The rear of an electronics box on a polar rover is a flat metal sheet, 162 mm wide, set inside a lift-off hood that measures 167 x 121 mm outside and ends flush with it. Between the two runs a 1 mm gap at the sides and top, and eight threaded M3 holes go right through the sheet, from the middle of the hood's outline at 6.5 and 71.5 mm to either side, 49.5 above and 39.5 below. This piece covers the rear, keeps blown snow off gap and holes, and makes the box easy to find on snow. The hood must still lift off upward. Three a year.

Nothing loads this piece, so a film glued to the sheet is enough: orange PET, 0.5 mm thick, laser-cut. The colour stands out on snow and needs no paint.

It measures 167 x 121 mm, the hood's full outline. It therefore reaches 2.5 mm past the fixed sheet at the sides and top, over the 1 mm gap and the hood's 1.5 mm rim. Glue goes only on the fixed sheet, so the hood slides up behind the free edge. At 0.5 mm the film is stiff enough to stand flat over so short an overhang.

There are no holes in it: it closes the eight open threads as well. The corners are rounded by 1 mm so that they don't catch and peel.

The part in FreeCAD (millimetres):

```python
"""Foil back."""

import FreeCAD as App
import Part
from FreeCAD import Vector

MID_W = 167
MID_H = 121
FOIL_T = 0.5


def rectangle(w, h, t, r):
    """A plate centred on the origin, from z = 0 up to t, with its upright edges rounded."""
    plate = Part.makeBox(w, h, t, Vector(-w / 2, -h / 2, 0))
    corners = [e for e in plate.Edges if e.BoundBox.ZLength > t / 2]
    return plate.makeFillet(r, corners)


foil = rectangle(MID_W, MID_H, FOIL_T, 1)

result = foil
Part.show(result)
```
